Each track of our inspection robot runs between an outer side plate and an inner plate. Please design the inner one.

Datum is the front drum shaft, x to the tail, z up, in mm; the floor is at z −39. The rear drum shaft is at (110, 0). Both shafts turn in flanged bearings, 10 outside and 4 wide. Posts stand at (27.5, 0), (55, 0) and (82.5, 0), a nose tie at (−28.7, −20), and roller axles at (−4.8, −25.9), (73.3, −26.9) and (116.3, −26.9). All have pilots 4.95 across and 2.8 long, tapped M3. The first axle must slide 1.5 forward and 12 back, for the belt.

Only this plate holds the axles. One roller may push up with 115 N, 24 mm outboard of the plate. Seams 5 mm high pass underneath. The other track's plate is 12 mm inboard. Twenty a year.

The plate has to hold nine places in line and carry the rollers as cantilevers. I cut it from 3 mm 6061 sheet by laser, then ream the bearing seats to 9.99 mm and the pilot holes to 5. The pilots are 0.2 mm shorter than the plate is thick, so each screw clamps the plate against its shoulder.

The shape is a truss from seat to seat. A 12 mm beam joins the two drum bearings and the posts, and 9 mm struts run down to the rollers and the nose tie. Lobes of 16 mm leave 3 mm of metal round each bearing.

The middle roller hangs on one strut: 115 N × 24 mm ÷ 13.5 mm³ gives about 200 MPa, against a yield of about 275.

The rear roller hangs on two struts, because the first ends at the rear drum bearing. The two 3 mm webs beside the bearing have only 9 mm³ together, so with that strut alone the same load, even shared evenly, would give about 307 MPa, and the plate would yield there. The second 9 mm strut runs from the rear roller to the post at (82.5, 0) and bypasses the bearing. Carrying the whole moment alone, it sees about 215 MPa in bending and twist together, which is below the yield.

The first axle gets a slot 5.2 mm wide. The lowest edge stays 6.1 mm above the floor, so a 5 mm seam passes.

CAD program (CadQuery, mm):

```python
"""Bogie plate. A truss from seat to seat.

It lies flat: x runs from the robot's nose to the tail, and y is the height above the floor. The front drum shaft, the brief's datum, is at (34.7, 39).
"""

import math

import cadquery as cq

EDGE = 0.3  # lead-in chamfer
SEAT_FIT = 0.01
PILOT_D = 5
LARGE_BEARING = (5, 10, 11.6, 4, 0.8)
TRACK_T = 2
ROW_X, ROW_Z, ROW_PITCH = 34.7, 39, 27.5
FRONT_DRUM, *BOGIE_POSTS, REAR_DRUM = [(ROW_X + k * ROW_PITCH, ROW_Z) for k in range(5)]
DRUMS = [FRONT_DRUM, REAR_DRUM]
ROLLER_D = 20.3
ROAD_Z = ROLLER_D / 2 + TRACK_T
ROADS = [(29.9, ROAD_Z + 1), (108, ROAD_Z), (151, ROAD_Z)]  # the first stands clear of a flat floor, which eases turning
TENSION = (1.5, 12)  # the first roller slides so far forward to tension the belt, and so far back to free it
BOGIE_T = 3
BOGIE_LOBE = 6
BEARING_LOBE = 8
NOSE_TIE_AT = (6, 19)


def bar(a, b, width):
    """A round-ended bar from centre a to centre b."""
    angle = math.degrees(math.atan2(b[1] - a[1], b[0] - a[0]))
    return (
        cq.Workplane("XY")
        .center((a[0] + b[0]) / 2, (a[1] + b[1]) / 2)
        .slot2D(math.dist(a, b) + width, width, angle)
        .extrude(BOGIE_T)
    )


def seats(body, places, d, thick):
    """Reamed seats with a lead-in on both faces."""
    return (
        body.cut(cq.Workplane("XY").pushPoints(places).circle(d / 2).extrude(thick))
        .edges("%CIRCLE")
        .filter(lambda e: abs(e.radius() - d / 2) < 0.001)
        .chamfer(EDGE)
    )


slot = [(ROADS[0][0] + shift, ROADS[0][1]) for shift in (-TENSION[0], TENSION[1])]
struts = [DRUMS, slot, (NOSE_TIE_AT, slot[0]), (FRONT_DRUM, slot[0]), (BOGIE_POSTS[0], slot[1]), (BOGIE_POSTS[2], ROADS[1]), (REAR_DRUM, ROADS[2]), (BOGIE_POSTS[2], ROADS[2])]  # the last bypasses the rear bearing, whose webs are too weak for the roller's load

plate = cq.Workplane("XY").pushPoints([NOSE_TIE_AT, *ROADS[1:]]).circle(BOGIE_LOBE).extrude(BOGIE_T)
plate = plate.union(cq.Workplane("XY").pushPoints(DRUMS).circle(BEARING_LOBE).extrude(BOGIE_T))
for a, b in struts:
    plate = plate.union(bar(a, b, 2 * BOGIE_LOBE - (0 if a[1] == b[1] else 3)))
plate = plate.cut(bar(*slot, PILOT_D + 0.2))
plate = seats(plate, DRUMS, LARGE_BEARING[1] - SEAT_FIT, BOGIE_T)
plate = seats(plate, [NOSE_TIE_AT, *BOGIE_POSTS, *ROADS[1:]], PILOT_D, BOGIE_T)

result = plate
```
